Please design the top of an outrunner motor's rotor. It joins the magnet ring to the shaft and gives the propeller its seat. Heights are from the motor's mounting face.

The shaft has a 5.53 mm press seat above a 6.8 mm collar, whose upper face is at 16.3. The steel ring is 34 mm outside and 31.2 mm inside, with its top at 16; it is to be bonded on. Magnets fill it up to 14. The fixed coils reach 15.5, out to a radius of 12.6 mm.

A propeller hub, 13 mm across, rests on your part at 20.5 and is clamped by a nut on the shaft. The propeller's thrust goes into the shaft, but the ring's torque, 0.33 N·m at most, goes through your part. It turns at 22,000 rpm with 0.2 mm between magnets and stator, so it must run true. The coils need air. Four per aircraft, 48,000 a year.

At 22,000 rpm with a 0.2 mm gap, the shaft bore and the spigot for the ring must be concentric, so both are turned in one chucking. The material is aluminium 7075-T6, light and strong.

The hub rests on the shaft's collar, with a 5.5 mm bore over 4.2 mm of height and a 12 mm seat for the propeller. The spigot enters the ring by 1.8 mm, with 0.02 mm all round for adhesive, and stops 0.2 mm above the magnets. The torque shears that bond at only about 0.12 MPa. The underside is flat at 16.3 and clears the coils by 0.8 mm.

Nine windows, milled between radii of 7 and 14 mm, open the coils to the air. The spokes between them are 1.7 mm wide and thin from 3 mm at the hub to 1.7 mm at the rim. Each takes 0.33 / 0.014 / 9 = 2.6 N. Over half its 7 mm length that bends it by 9 N·mm, or 11 MPa at the rim.

The model, in build123d:

```python
"""Rotor bell."""

from build123d import *

BEARING_W = 5
BEARING_Z = (2.5, 10)
TUBE_TOP = BEARING_Z[1] + BEARING_W
GLUE = 0.04
RING_OD = 34
RING_ID = 31.2
RING_Z = 5.5
RING_H = 10.5
RIM_Z = RING_Z + RING_H
SPIGOT_H, SPIGOT_ID, RIM_EDGE, RIM_TOP, RIM_TOP_D = 1.8, 29, 0.6, 18, 31
SPOKES, SPOKE_W, WINDOW_R, WINDOW_CORNER = 9, 1.7, (7, 14), 1.05
SEAT_D, SEAT_Z, SPOKE_TOP = 12, 20.5, 19.5
COLLAR_H = 1.3
SHAFT_SEAT = 5.5
HUB_Z = TUBE_TOP + COLLAR_H
LEAD_IN = 0.3


def turned(profile):
    """Revolves the corners (radius, height) about z, into the part being built."""
    with BuildSketch(Plane.XZ) as section:
        Polygon(*profile, align=None)
    revolve(section.sketch, Axis.Z)


BELL_TOP = [(SHAFT_SEAT / 2, SEAT_Z), (SEAT_D / 2, SEAT_Z), (SEAT_D / 2, SPOKE_TOP), (WINDOW_R[1], RIM_TOP), (RIM_TOP_D / 2, RIM_TOP), (RING_OD / 2, RIM_Z + RIM_EDGE)]
BELL_UNDER = [(RING_OD / 2, RIM_Z), (RING_ID / 2 - GLUE / 2, RIM_Z), (RING_ID / 2 - GLUE / 2, RIM_Z - SPIGOT_H + LEAD_IN), (RING_ID / 2 - LEAD_IN, RIM_Z - SPIGOT_H),
              (SPIGOT_ID / 2, RIM_Z - SPIGOT_H), (SPIGOT_ID / 2, HUB_Z), (SHAFT_SEAT / 2 + LEAD_IN, HUB_Z), (SHAFT_SEAT / 2, HUB_Z + LEAD_IN)]


def bell_windows():
    with BuildSketch(mode=Mode.PRIVATE) as windows:
        Circle(WINDOW_R[1])
        Circle(WINDOW_R[0], mode=Mode.SUBTRACT)
        with PolarLocations(RING_OD / 4, SPOKES):
            Rectangle(RING_OD / 2, SPOKE_W, mode=Mode.SUBTRACT)
        fillet(windows.vertices(), WINDOW_CORNER)
    return windows.sketch


with BuildPart() as bell:
    turned(BELL_TOP + BELL_UNDER)
    extrude(bell_windows(), amount=SEAT_Z, mode=Mode.SUBTRACT)

result = bell.part
```
